- Forms the top and back of the hollow cover round a robot waiter's left arm. A steel tube inside carries the load; this cover carries only itself.
- Datum: shoulder axis in the arm's middle plane; y backwards, z up. The cover is 76 mm wide.
- The outer side plate, 1.5 mm aluminium, sets the outline: (−256, −11), (−123, 1), (14, 54), (49, 39), (49, −46).
- A bottom strip, 1.5 mm thick, starts at the last of these points.
- The inner side is a removable lid. Its tabs lie under this part and take 2.9 mm tapping screws 9 mm from the inner edge: 26 and 120 mm from the front end, and 72 mm up the next slope.
- Seen by guests from close by.
- 150 a year.

One strip can follow the whole outline from wrist to shoulder and down the back. That leaves no joint across the top, where guests look. It is laser-cut from 1.5 mm aluminium, the same as the side plate, so the two weld evenly.

Three bends make the shape: at the elbow, at the shoulder's crest and at the top of the back. Each has a 1.5 mm inner radius, which keeps the edges crisp.

The strip is 74.5 mm wide. With the side plate's 1.5 mm it makes up the 76 mm, and its edge butts against that plate for welding. At the back it stops 1.5 mm above the lower corner, where the bottom strip begins. Three 3.2 mm holes let the tapping screws through to the lid. The weld to the side plate shows along the top, 1.5 mm from the outer edge, so it is dressed flush. The part is painted once the box is welded and dressed.

The model, in FreeCAD:

```python
"""Left arm top."""

import FreeCAD as App
import Part
from FreeCAD import Vector

CLEAR = 3.2
ARM_W = 76
ARM_T = 1.5
ARM_END = -256
ARM_TOP = [(ARM_END, -11), (-123, 1), (14, 54), (49, 39), (49, -46)]
LID_TABS = [(0, 26), (0, 120), (1, 72)]  # side of the profile and distance along it
LID_SCREW_IN = 9


def beside(points, gap):
    """The line that runs that far to the right of the points."""
    rights = [(b - a).normalize().cross(Vector(1, 0, 0)) for a, b in zip(points, points[1:])]
    return [p + (a + b) * (gap / (1 + a.dot(b))) for p, a, b in zip(points, rights[:1] + rights, rights + rights[-1:])]


def bent(points, t, width):
    """A sheet whose left face runs through the points; every bend has an inner radius of one thickness."""
    left = [Vector(-ARM_W / 2, y, z) for y, z in points]
    right = beside(left, t)
    outline = Part.makePolygon(left + right[::-1] + left[:1])
    sheet = Part.Face(outline).extrude(Vector(width, 0, 0))
    for k in range(1, len(left) - 1):
        inner, outer = (left, right) if (left[k] - left[k - 1]).cross(left[k + 1] - left[k]).x > 0 else (right, left)
        for corner, radius in ((inner[k], t), (outer[k], 2 * t)):
            middle = corner + Vector(width / 2, 0, 0)
            edges = [e for e in sheet.Edges if e.CenterOfMass.distanceToPoint(middle) < 0.001]
            sheet = sheet.makeFillet(radius, edges)
    return sheet


def lid_tab(k, along):
    """A place on the outside of the arm's profile, at the lid, and the direction out of it."""
    a, b = (Vector(0, *p) for p in ARM_TOP[k:k + 2])
    way = (b - a).normalize()
    return a + way * along - Vector(ARM_W / 2, 0, 0), Vector(1, 0, 0).cross(way)


top = bent([*ARM_TOP[:-1], (ARM_TOP[-1][0], ARM_TOP[-1][1] + 1.5)], ARM_T, ARM_W - ARM_T)

holes = []
for tab in LID_TABS:
    place, out = lid_tab(*tab)
    start = place + Vector(LID_SCREW_IN, 0, 0) - out * (2 * ARM_T)
    holes.append(Part.makeCylinder(CLEAR / 2, 3 * ARM_T, start, out))

result = top.cut(holes)
Part.show(result)
```
